Twelve power transistors drive the two motors of a small scooter, at up to 20 A per motor. This part takes their heat to the chassis and carries their circuit board. Origin at its centre, z 0 on the chassis side, in mm.

- Chassis: four bosses with M4 threads at (±63,±43), and two ribs, 4 wide, at x ±58.5, all touching at z 0.
- Transistors: insulated tabs, 10 wide, lying flat on the far side. Their M3 screws sit at x ±65, y ±6.5, ±19.5 and ±32.5; each tab reaches 3.3 outward and 12.5 inward of its screw.
- Board: on four spacers with 4.2 shanks that start at z 0, at (±34,±42).
- Room: 143 × 104.
- Closed, damp housing without a fan; bumps of 3 g.
- 20,000 a year.

The tabs lie across the chassis's ribs, so heat has little more than the plate's thickness to cross, and plain aluminium is enough. 5052-H32 is stamped at this volume: 140 × 98 × 3 mm, with 3 mm corners.

The thickness comes from the screws. The transistors are held by M3 threads in the plate itself, and 3 mm gives six turns. These twelve holes are drilled and tapped in a jig after stamping, which saves twelve nuts.

The 140 mm length leaves 1.7 mm beyond the tabs' ends. The insulated tabs lie directly on the metal, with no pads between. Four 4.5 mm holes clear the M4 screws, and four of 4.2 mm take the spacers' shanks. The pattern is symmetrical both ways, so the plate can't be fitted the wrong way round.

The part in OpenSCAD (millimetres):

```openscad
// Heat plate.

$fn = 96;

heat_plate = [140, 98, 3];
heat_screw = [63, 43];
board_screw = [34, 42];
fet_screw_x = 65;
fet_pitch = 13;
fet_rows = [for (k = [0:5]) (k - 2.5) * fet_pitch];

function grid(p) = [for (a = [-1, 1], b = [-1, 1]) [a * p[0], b * p[1]]];

fet_screws = [for (a = [-1, 1], y = fet_rows) [a * fet_screw_x, y]];
size = [heat_plate[0], heat_plate[1]];
r = 3;
t = heat_plate[2];

module rounded_rectangle(size, r) {
    offset(r = r)
        square([size[0] - 2 * r, size[1] - 2 * r], center = true);
}

module holes(d, places) {
    for (p = places)
        translate(p)
            circle(d = d);
}

linear_extrude(height = t)
    difference() {
        rounded_rectangle(size, r);
        holes(4.5, grid(heat_screw));
        holes(4.2, grid(board_screw));
        holes(3, fet_screws);
    }
```
